Technicians open our switch cabinet with 480 V on. Relays, transformers, a hot resistor and a terminal strip stand bare on its upright panel, and a test finger 12 mm thick and 80 long must not reach them. Design a cover that still lets one see them, 300 a year.

From the middle of the group, in mm, the devices and their wires reach 130 up, 123 down, 133 left and 129 right, and stand up to 88 off the panel. One bracket's foot, 4.6 high with its screw, runs on to 149 right. A wire bundle runs upright 119 to the left. At the top it is 20 thick and centred 15 off the panel; at the bottom, 8 thick and 9 off.

The panel ends 138 to the left. An insulating barrier stands 140 to the right. On the panel, 166 are free above and below. The heat has to get out by natural draught, and the cover must come off for service.

The cover has to be clear, insulating and slow to burn next to mains parts, so it is polycarbonate of grade V0, 2 thick. For 300 a year it is cut from sheet on a router, as a laser would char the edges, and bent hot over a form, which saves a mould.

It is a five-sided hood, 290 high and 272 wide. That fits between the panel's edge and the barrier, with 2 and 4 to spare. It stands 118 off the panel, 28 clear of the highest wires.

Its walls end 6 above the panel, which clears the bracket's foot. Cool air enters there, and warm air leaves by eight slots in the upper wall, 4 wide and 50 long. Neither opening admits a 12 mm finger.

The wire bundle passes through a notch in each end wall, 22 wide at the top and 11 at the bottom. Each is little wider than its wires, so no finger fits beside them.

Two feet, 50 wide, reach 20 beyond the ends. Each takes one M4 screw, so the cover comes off after two.

The model, in CadQuery:

```python
"""Control cover. Over relays, transformers, resistor and interface; x points up."""

import cadquery as cq

UP = (True, True, False)
CLEAR = {3: 3.4, 4: 4.5, 5: 5.5, 6: 6.6, 8: 9, 10: 11, 12: 13.5}
SEAM = 0.2  # root gap of welded corners
VENT_PITCH = 12
SHROUD_T = 2
HAT_FOOT = 20
CONTROL_HOOD = {"span": 290, "width": 272, "height": 118}  # its two feet stand at the ends of the span
HOOD_GAP = 6
HOOD_FOOT_W = 50
CONTROL_COVER_Y = -262
TRUNK_NOTCHES = {1: (22, 26), -1: (11, 15)}
HOOD_VENTS, HOOD_VENT_W, HOOD_VENT_L, HOOD_VENT_AT = 8, 4, 50, (-70, 55)
TRUNK_Y = -381


def channel(across, along, lap, depth, t):
    """A sheet folded down at both ends of x, its two flanges as long as the lap."""
    length = along - 5 * t  # the bends stop short of the corner, which relieves them
    inside = (
        cq.Workplane("XY")
        .box(across - 2 * t, length, depth - t, centered=UP)
        .edges("|Y and >Z")
        .fillet(t)
    )
    flanges = (
        cq.Workplane("XY")
        .rarray(across - t, 1, 2, 1)
        .rect(t, lap)
        .extrude(depth - 2.5 * t)
    )
    return (
        cq.Workplane("XY")
        .box(across, length, depth, centered=UP)
        .edges("|Y and >Z")
        .fillet(2 * t)
        .cut(inside)
        .union(flanges)
    )


def pan(w, h, depth, t):
    """A tray open toward -z, its rim on z = 0, with four flanges lapped at the corners for welding."""
    ends = channel(w, h, h, depth, t)
    sides = channel(h, w, w - 2 * (t + SEAM), depth, t).rotate((0, 0, 0), (0, 0, 1), 90)
    return ends.union(sides)


def hood(span, width, height):
    """A clear cover on two feet; air enters under its walls, by a gap too low for a finger."""
    t, wall = SHROUD_T, span / 2
    foot = (
        cq.Workplane("XZ")
        .moveTo(wall - t, HOOD_GAP)
        .lineTo(wall - t, 2 * t)
        .tangentArcPoint((wall + t, 0), relative=False)
        .lineTo(wall + HAT_FOOT, 0)
        .lineTo(wall + HAT_FOOT, t)
        .lineTo(wall + t, t)
        .tangentArcPoint((wall, 2 * t), relative=False)
        .lineTo(wall, HOOD_GAP)
        .close()
        .extrude(HOOD_FOOT_W / 2, both=True)
    )
    holes = (
        cq.Workplane("XY")
        .rarray(span + HAT_FOOT, 1, 2, 1)
        .circle(CLEAR[4] / 2)
        .extrude(SHROUD_T)
    )
    return (
        pan(span, width, height - HOOD_GAP, SHROUD_T)
        .translate((0, 0, HOOD_GAP))
        .union(foot)
        .union(foot.mirror("YZ"))
        .cut(holes)
    )


cover = hood(**CONTROL_HOOD)
for end, (width, height) in TRUNK_NOTCHES.items():
    notch = cq.Workplane("XY").box(4 * SHROUD_T, width, height, centered=UP)
    cover = cover.cut(
        notch.translate((end * CONTROL_HOOD["span"] / 2, CONTROL_COVER_Y - TRUNK_Y, 0))
    )

vents = (
    cq.Workplane("YZ", origin=(CONTROL_HOOD["span"] / 2, *HOOD_VENT_AT))
    .rarray(VENT_PITCH, 1, HOOD_VENTS, 1)
    .slot2D(HOOD_VENT_L, HOOD_VENT_W, 90)
    .extrude(-SHROUD_T)
)

result = cover.cut(vents)
```
